After the pick, empty carrier tape leaves the feeder's sprocket and has to be led down over the nose. Datum: the sprocket axis, x to the rear, y up, z=0 at the frame's film-side face and positive into the frame.
- Fixing points: M2 threads in that face at (−11.5,8) and (−8,13.5), for pan heads 1.6 mm high.
- Tape: moves toward −x. Pocket bottoms lie as low as y=12.5, between z=3.3 and z=11.7. They must not catch.
- A clamp plate swings past the face at z=−2.4, over the screws.
- Force: the tape's push, about 10 N at most.
- Dry room air, with paper dust and steady rubbing by tape.
- 3,000 a year.

The tight spot is under the clamp plate. Of the 2.4 mm there, the screw heads take 1.6 mm. A 0.5 mm sheet leaves 0.3 mm free. DC01 steel is enough for a push of 10 N; it is laser-cut, bent once, tumbled and blackened.

The flat part lies on the frame and takes both screws. The lip is bent 90° into the tape's path and reaches z=11.8, so it supports the full width of the pockets.

Its upper end starts 0.6 mm below the deepest pocket. An edge above the pocket bottoms would stop the tape. From there the lip falls at 38° over 21 mm, which turns the carrier downward past the nose.

CAD program (build123d, mm):

```python
"""Chute. Leads the empty carrier down over the nose; its lip begins below the deepest pockets.

CHUTE, CHUTE_SCREWS and the outline's corners are counted from a point at (-26.5, -38) from the sprocket axis.
The solid's own origin is CHUTE, on the sheet's outer face: (-14.5, 16, -0.5) from the brief's datum, with the same axes.
"""

from math import atan2, degrees
from build123d import *

O = Vector(0, 0)


def polar(radius, angle, about=O):
    return about + Vector(radius, 0).rotate(Axis.Z, angle)


def heading(a, b):
    return degrees(atan2(b.Y - a.Y, b.X - a.X))


CHUTE, CHUTE_T = Vector(12, 54), 0.5
CHUTE_SCREWS = (Vector(15, 46), Vector(18.5, 51.5))


def outline(*corners, about=O):
    """A polygon of (x, y), (x, y, radius) or (point, radius) corners, with its origin at about."""
    corners = [(c[0].X, c[0].Y, c[1]) if isinstance(c, tuple) and isinstance(c[0], Vector) else (*c, 0)[:3] for c in corners]
    corners = [(Vector(x, y) - about, radius) for x, y, radius in corners]
    with BuildSketch() as sketch:
        Polygon(*[point for point, _ in corners], align=None)
        for point, radius in corners:
            if radius:
                fillet(sketch.vertices().sort_by_distance(point)[0], radius)
    return sketch.sketch


def drill(diameter, *points, about=O):
    """Through holes along z."""
    with Locations(*[Vector(point) - about for point in points]):
        Hole(diameter / 2)


def flange(plane, a, b, thickness, angle, shape):
    """Bends a flange, inside radius one thickness, off the edge a-b of the sheet that lies on plane to the right of a-b.

    shape is its length, or a sketch with x along a-b and y outward. Returns the flange's plane.
    """
    a, b = Vector(a), Vector(b)
    width = (b - a).length
    edge = Plane(plane.location * Pos(a) * Rot(0, 0, heading(a, b)))
    centre = 2 * thickness if angle > 0 else -thickness
    section = edge.location * Rot(90, 0, 0) * outline((0, 0), (width, 0), (width, thickness), (0, thickness))
    revolve(section, Axis(edge.from_local_coords((0, 0, centre)), edge.x_dir * angle), abs(angle))
    bent = Plane(edge.location * Pos(0, 0, centre) * Rot(angle, 0, 0) * Pos(0, 0, -centre))
    if isinstance(shape, (int, float)):
        shape = outline((0, 0), (width, 0), (width, shape), (0, shape))
    extrude(bent.location * shape, thickness)
    return bent


a, b = (polar(reach, 218, CHUTE) for reach in (29, 8))
with BuildPart() as chute:
    extrude(outline(a, b, (CHUTE + (1, 0), 1), (21.5, 54, 1), (21.5, 43, 3), (6, 42.5, 2), about=CHUTE), CHUTE_T)
    flange(Plane.XY, a - CHUTE, b - CHUTE, CHUTE_T, 90, 11.3)
    drill(2.2, *CHUTE_SCREWS, about=CHUTE)

result = chute.part
```
